- The reflector at the back of a UHF tag antenna, for 865 to 928 MHz. It also holds the antenna to a post.
- Datum: the antenna's centre.
- In front: a square copper patch with 156 mm sides, 12 mm off, on a plastic spacer. An M4 stud through the centre clamps the stack.
- Feed: a coaxial jack with a 6.35 mm threaded shank, 48 mm to one side of the centre.
- Behind: a flat post 60 wide, with M4 threads 30 apart across it and 210 apart along it.
- Room: the tower's covers run straight for 252 mm along the post, then fold inward. Across, there is 141 mm on the tighter side.
- Load: only the antenna's own weight, and bumps. Dry, behind a plastic cover.
- Eight in a robot, 800 a year.

A reflector should reach well past its patch. The straight part of the tower allows 252 mm, so the plane is 250 square. That is 47 mm beyond the patch on every side, about four times the gap between them.

It has to be flat, conducting and light, and it needs no bends: 1.5 mm 5052, cut by laser and left bare so that jack and stud make contact. The corners are rounded to 8 mm for handling.

The centre hole takes a flush stud, pressed in, so that nothing stands out against the post behind. The jack's hole is 6.6 across, at 48 mm. Four 4.5 mm holes match the post's threads. They lie 105 mm along the post from the centre, outside the patch, which leaves them open to a driver after the antenna has been built on the bench.

The part in CadQuery (millimetres):

```python
"""Ground plane."""

import cadquery as cq

THIN = 1.52
CLEAR = {3: 3.4, 4: 4.5, 5: 5.5, 6: 6.6, 8: 9, 10: 10.5}
UPRIGHT_SCREW_Y = 15
GROUND_PLANE = 250
ANTENNA_SCREW_Z = 105
FEED_OFFSET = 48

plane = (
    cq.Workplane("XY")
    .rect(GROUND_PLANE, GROUND_PLANE)
    .extrude(THIN)
    .edges("|Z")
    .fillet(8)
)
plane = plane.cut(cq.Workplane("XY").circle(2).extrude(THIN))  # flush stud M4
plane = plane.cut(
    cq.Workplane("XY").center(-FEED_OFFSET, 0).circle(CLEAR[6] / 2).extrude(THIN)
)
plane = plane.cut(
    cq.Workplane("XY")
    .rarray(2 * UPRIGHT_SCREW_Y, 2 * ANTENNA_SCREW_Z, 2, 2)
    .circle(CLEAR[4] / 2)
    .extrude(THIN)
)

result = plane
```
